The motor of an electric leg sits in line with it, so its housing is also a length of the leg.

z runs upward from the lower end; angles are from x.

- Below: a 200 mm tube with a 156 mm bore seats at z = 6, under six M10 on an 88 mm radius at 0, 45, 135, 180, 225 and 315°.
- Inside that tube, a brake with a 62 mm spigot seats at z = 0, under three M8 on 65 mm from 0°.
- Ball bearing, 62 mm outside, from z = 18 to 34.
- Stator, 170 × 150 mm, bonded in from z = 64; its windings, 156 mm across, reach 20 mm further at each end.
- Above, at z = 270: a 250 mm flange with a 170 mm spigot and twelve M10 on 110 mm from 15°.
- Terminal hood, 72 mm square, on the −y side at z = 46, with four M5 at ±30 mm. The leads pass under it.
- Load 77 kN along z; heat 310 W, no fan.
- 12 a year.

Rotor and stator keep an even gap only if stator bore and bearing seat share one axis, so both are cut in one chucking. Aluminium 6061-T6 carries the heat out and is strong enough.

The stator's seat is 170.05 mm, with a 164 mm room below it for the winding. A 36 mm end wall holds the bearing, the brake's threads and the M10 threads.

Nine grooves, 6 mm wide and 8 mm deep, make cooling fins over the stator. They leave 7 mm of wall: 3,880 mm², or 20 MPa under 77 kN. The upper flange is 20 mm thick.

A flat, 93 mm from the axis, seats the terminal hood, and a 24 mm hole leads to the winding. Two of the hood's screws stand over the stator's seat, so the M5 threads are only 9.5 mm deep and cut with a bottoming tap. That leaves 1.4 mm under the drill point.

The part in CadQuery (millimetres):

```python
"""Motor housing."""

import math
import cadquery as cq

PITCH = {3: 0.5, 4: 0.7, 5: 0.8, 6: 1, 8: 1.25, 10: 1.5, 12: 1.75, 16: 2}
CLEAR = {3: 3.4, 4: 4.5, 5: 5.5, 6: 6.6, 8: 9, 10: 11, 12: 13.5, 16: 17.5}
LEAD_IN = 0.8  # chamfer on every spigot, seat and shaft end
EDGE_BREAK = 0.3
SLIP = 0.05  # the stator's seat is so much over the stator
PILOT_D, PILOT_H, PILOT_PLAY = 156, 6, 0.15
YOKE_BOLT_R, YOKE_BOLT_ANGLES = 88, (45, 90, 135, 225, 270, 315)
HOUSING_D = 200
MOTOR_HOUSING_L = 270
MOTOR_WALL = 36
FLANGE_D = 250
FLANGE_T = 20
FLANGE_BOLT_R = 110
FLANGE_BOLTS = 12
FIN_ROOT, FIN_FROM, FIN_PITCH, FIN_GAP, FINS = 184, 84, 12, 6, 9
STATOR_D = 170
STATOR_AT = 64
WINDING_ROOM = 164
POWER_AT = 46
HOOD_FACE = 93
HOOD_W = 72
HOOD_WAY = 24
HOOD_THREAD_L, HOOD_RUN_OUT = 9.5, 1.5  # its screws' threads are cut with a bottoming tap, and their holes end so many pitches further, short of the stator's seat
BRAKE_BOLT_R = 65
TAIL_BEARING_D = 62


def circle(r, count, start=0):
    """Points on a bolt circle; count may also be the angles."""
    angles = [start + 360 * k / count for k in range(count)] if isinstance(count, int) else count
    return [(r * math.cos(math.radians(a)), r * math.sin(math.radians(a))) for a in angles]


def tapped(seat, points, d, deep, run_out=4):
    """What drills and taps take away along the seat's normal, drill points included; a hole is drilled run_out pitches past its thread."""
    core = round(d - PITCH[d] + 0.01, 1)
    drilled = deep + run_out * PITCH[d]
    tool = (
        cq.Workplane("XZ")
        .polyline([
            (0, -0.5), (d / 2, -0.5), (d / 2, deep),
            (core / 2, deep), (core / 2, drilled), (0, drilled + 0.3 * core),
        ])
        .close()
        .revolve(360, (0, 0, 0), (0, 1, 0))
        .val()
    )
    return seat.pushPoints(points).eachpoint(lambda at: tool.moved(at), True)


def groove(d, root, width, z):
    """(r, z) round a groove that begins at z, with both its edges broken."""
    r = d / 2
    return [
        (root / 2, z),
        (r - EDGE_BREAK, z),
        (r + EDGE_BREAK, z - 2 * EDGE_BREAK),
        (r + EDGE_BREAK, z + width + 2 * EDGE_BREAK),
        (r - EDGE_BREAK, z + width),
        (root / 2, z + width),
    ]


YOKE_BOLTS = circle(YOKE_BOLT_R, YOKE_BOLT_ANGLES)
LEG_BOLTS = [(y, x) for x, y in YOKE_BOLTS]  # x and y change places, which gives 0, 45, 135, 180, 225 and 315 degrees
FLANGE_SCREWS = circle(FLANGE_BOLT_R, FLANGE_BOLTS, 15)
BRAKE_SCREWS = circle(BRAKE_BOLT_R, 3)
HOOD_SCREW = HOOD_W / 2 - 6
HOOD_SCREWS = [(u * HOOD_SCREW, v * HOOD_SCREW) for u in (1, -1) for v in (1, -1)]
FIN_GROOVES = [FIN_FROM + FIN_PITCH * k for k in range(FINS)]

pilot_r = (PILOT_D - PILOT_PLAY) / 2
housing_r = HOUSING_D / 2
flange_r = FLANGE_D / 2
flange_z = MOTOR_HOUSING_L - FLANGE_T
bearing_r = TAIL_BEARING_D / 2
winding_r = WINDING_ROOM / 2
stator_r = (STATOR_D + SLIP) / 2

outside = [
    (pilot_r - LEAD_IN, 0),
    (pilot_r, LEAD_IN),
    (pilot_r, PILOT_H),
    (housing_r - LEAD_IN, PILOT_H),
    (housing_r, PILOT_H + LEAD_IN),
    (housing_r, flange_z),
    (flange_r - LEAD_IN, flange_z),
    (flange_r, flange_z + LEAD_IN),
    (flange_r, MOTOR_HOUSING_L - LEAD_IN),
    (flange_r - LEAD_IN, MOTOR_HOUSING_L),
]
inside = [
    (bearing_r + LEAD_IN, 0),
    (bearing_r, LEAD_IN),
    (bearing_r, MOTOR_WALL - LEAD_IN),
    (bearing_r + LEAD_IN, MOTOR_WALL),
    (winding_r, MOTOR_WALL),
    (winding_r, STATOR_AT - LEAD_IN),
    (winding_r + LEAD_IN, STATOR_AT),
    (stator_r, STATOR_AT),
    (stator_r, MOTOR_HOUSING_L - LEAD_IN),
    (stator_r + LEAD_IN, MOTOR_HOUSING_L),
]

housing = (
    cq.Workplane("XZ")
    .polyline(outside + inside[::-1])
    .close()
    .revolve(360, (0, 0, 0), (0, 1, 0))
)

# cooling fins
for z in FIN_GROOVES:
    housing = housing.cut(
        cq.Workplane("XZ")
        .polyline(groove(HOUSING_D, FIN_ROOT, FIN_GAP, z))
        .close()
        .revolve(360, (0, 0, 0), (0, 1, 0))
    )

# the hood's seat on the -y side
housing = housing.cut(
    cq.Workplane("XZ", origin=(0, -HOOD_FACE, POWER_AT))
    .rect(HOUSING_D, HOOD_W + 1)
    .extrude(HOUSING_D / 2)
)

# the hood's screws and the way in for the cables; x runs along the housing's z
hood_seat = cq.Workplane("ZX", origin=(0, -HOOD_FACE, POWER_AT))
housing = housing.cut(tapped(hood_seat, HOOD_SCREWS, 5, HOOD_THREAD_L, HOOD_RUN_OUT))
housing = housing.cut(
    cq.Workplane("ZX", origin=(0, -HOOD_FACE, (MOTOR_WALL + STATOR_AT) / 2))
    .circle(HOOD_WAY / 2)
    .extrude(14)
)

# leg, brake and flange screws
housing = housing.cut(tapped(cq.Workplane("XY", origin=(0, 0, PILOT_H)), LEG_BOLTS, 10, 23))
housing = housing.cut(tapped(cq.Workplane("XY"), BRAKE_SCREWS, 8, 19))
housing = housing.cut(
    cq.Workplane("XY", origin=(0, 0, flange_z))
    .pushPoints(FLANGE_SCREWS)
    .circle(CLEAR[10] / 2)
    .extrude(FLANGE_T)
)

result = housing
```
